The wrist of a robot turns ±135° between two fork cheeks. One side has the gear; this part is the pivot on the other, and the flange motor's leads pass through it. It is fitted from outside. Depths are from the cheek's outer face inward.
- Cheek: 4.5 mm thick, 48 mm bore, six M3 threads on a 56 mm circle
- Ball bearing 40 x 52 x 7, from 11.7 to 18.7, its outer ring fixed in the wrist; inner ring 44.2 mm outside
- The gear side locates the wrist, so this bearing must be free to shift by 0.3 mm
- The leads swing out to 15 mm from the axis
- Radial load 0.9 kN at the bearing
- 400 a year

The leads need at least 30 mm and the bearing allows less than 40. A 33 mm bore leaves a 3.5 mm wall under the bearing. The stress is highest where the neck meets the cheek, 900 x 10.7 / 5720 mm³ = 1.7 MPa, so 7075 is ample and saves weight at the end of the arm.

The part is turned in one piece, with diameters that shrink inward so that it slides in from outside: a 64 mm flange 3 mm thick, a 47.97 mm pilot in the cheek, a 44 mm neck and a 39.97 mm journal. The journal is a sliding fit, and its shoulder stands 0.3 mm off the bearing. Thus the bearing floats and cannot fight the one on the gear side. The 44 mm neck can touch only the inner ring. Chamfers of 1 and 2 mm at the bore's ends protect the leads.

The part in CadQuery (millimetres):

```python
"""Bend trunnion. z runs outward along the pivot's axis from the middle of the wrist; the cheek's outer face lies at z = 49."""

import cadquery as cq

LEAD = 0.5
SLIP = 0.03
FLOAT = 0.3
CLEAR = {2: 2.4, 3: 3.4, 4: 4.5, 5: 5.5, 6: 6.6, 8: 9, 10: 11}
BEND_SEAL_DEPTH, BEND_SEAL_GAP = 2.7, 4
TRACK_T = 0.5
TRUNNION_SCREWS = 6
FORK_FLOOR = 49
WRIST_HALF = 40
BEND_FACE = WRIST_HALF + BEND_SEAL_GAP + TRACK_T
BEND_SUPPORT_BORE, BEND_SUPPORT_WIDTH = 40, 7
BEND_PILOT, BEND_TRUNNION_PCD, BEND_WAY = 48, 56, 33


def trunnion_profile(bore, width, low, face, seat, top, pilot, od, way):
    """Its bearing floats: the crossed roller bearing opposite is clamped, and sets the link's place."""
    shoulder = low + width + FLOAT
    journal_r, relief_r, pilot_r = (bore - SLIP) / 2, (bore + 4) / 2, (pilot - SLIP) / 2
    flange_r, way_r = od / 2, way / 2
    return [
        (way_r, low + 1),
        (way_r + 1, low),
        (journal_r - LEAD, low),
        (journal_r, low + LEAD),
        (journal_r, shoulder),
        (relief_r, shoulder),
        (relief_r, face),
        (pilot_r - LEAD, face),
        (pilot_r, face + LEAD),
        (pilot_r, seat),
        (flange_r, seat),
        (flange_r, top - LEAD),
        (flange_r - LEAD, top),
        (way_r + 2, top),
        (way_r, top - 2),
    ]


BEND_SUPPORT_Y = WRIST_HALF - BEND_SEAL_DEPTH - BEND_SUPPORT_WIDTH


def make_bend_trunnion():
    profile = trunnion_profile(
        BEND_SUPPORT_BORE, BEND_SUPPORT_WIDTH, BEND_SUPPORT_Y, BEND_FACE,
        FORK_FLOOR, FORK_FLOOR + 3, BEND_PILOT, BEND_TRUNNION_PCD + 8, BEND_WAY,
    )
    screws = (
        cq.Workplane("XY", origin=(0, 0, FORK_FLOOR))
        .polarArray(BEND_TRUNNION_PCD / 2, 0, 360, TRUNNION_SCREWS)
        .circle(CLEAR[3] / 2)
        .extrude(3)
    )
    return (
        cq.Workplane("XZ")
        .polyline(profile)
        .close()
        .revolve(360, (0, 0, 0), (0, 1, 0))
        .cut(screws)
    )


result = make_bend_trunnion()
```
